Job: carry two plastic bushes that slide on a fixed upright rod, far enough apart for the slide not to jam. The wheel load acts 48 mm to one side of the rod.

Datum is the top face of the aluminium carrier in which the part is held. The carrier is 39.7 mm thick and has an 18.0 mm hole right through.

The bushes are 14 mm outside and 12 mm long, including a 1 mm flange of 20 mm diameter. One enters from each end.

A coil spring of 21.6 mm inside diameter stands on the carrier round the part. A fixed plate lies 93.3 mm above the datum; the carrier rises by 16 mm, and a 4 mm rubber stop must still fit under that plate.

Sideways load is up to 160 N at the lower bush and 105 N at the upper. Yearly need: 3,200.

The span between the bushes decides this part. I use all the height under the plate: the tube is 112 mm long, 72.3 mm of it above the carrier. The bushes' middles are then 102 mm apart, and the slide jams only at a friction above 102 / (2 x 48) = 1.06.

It is turned from 6061-T6, the carrier's own kind of metal, so the press fit keeps its grip when the temperature changes. The seat is 18.04 mm across, 0.04 mm over the hole, and ends at a shoulder that stops on the carrier's top face.

Above the shoulder the tube is 20 mm across. This matches the bush flange and leaves 0.8 mm all round inside the spring.

One 14 mm bore, reamed right through, takes both bushes and keeps them in line. The press fit closes it by about 0.03 mm along the seat, more than the 0.018 mm that an H7 bore allows, so it is reamed to size after the tube is pressed into the carrier. Small chamfers help the bushes and the seat in.

The part in build123d (millimetres):

```python
"""Guide tube. Its seat is pressed into the carrier up to the shoulder. One reamed bore takes both bushes.

Its lower end lies on z = 0, so the carrier's top face, the datum, is at z = 39.7.
"""

import math
from build123d import *

LEAD_IN = 0.5
BUSH_D = 14
TUBE_D, TUBE_SEAT, TUBE_L, TUBE_PRESS = 20, 18, 112, 0.04  # it sets a rod's two bushes 102 apart, against the tyre's 48 of overhang
CARRIER = (40, 120, 39.7)


def outline(corners):
    """A face from corners (u, v) or (u, v, radius)."""
    runs = []
    for k, corner in enumerate(corners):
        here, before, after = (Vector(*corners[(k + d) % len(corners)][:2]) for d in (0, -1, 1))
        if len(corner) < 3:
            runs.append((here,))
            continue
        a, b = (before - here).normalized(), (after - here).normalized()
        half = math.acos(a.dot(b)) / 2
        leg = corner[2] / math.tan(half)
        runs.append((here + a * leg, here + (a + b).normalized() * corner[2] * (1 / math.sin(half) - 1), here + b * leg))
    edges = []
    for run, after in zip(runs, runs[1:] + runs[:1]):
        if len(run) == 3:
            edges.append(Edge.make_three_point_arc(*run))
        if (run[-1] - after[0]).length > 1e-6:
            edges.append(Edge.make_line(run[-1], after[0]))
    face = Face(Wire(edges))
    return face if face.normal_at().Z > 0 else -face


def lathe(corners):
    """A round part from its half section (radius, z)."""
    with BuildPart() as part:
        revolve(Plane.XZ * outline(corners), Axis.Z)
    return part.part


bore, seat, outer = BUSH_D / 2, (TUBE_SEAT + TUBE_PRESS) / 2, TUBE_D / 2

result = lathe([(bore + LEAD_IN, 0), (seat - LEAD_IN, 0), (seat, LEAD_IN), (seat, CARRIER[2]), (outer, CARRIER[2]), (outer, TUBE_L - LEAD_IN), (outer - LEAD_IN, TUBE_L),
              (bore + LEAD_IN, TUBE_L), (bore, TUBE_L - LEAD_IN), (bore, LEAD_IN)])
```
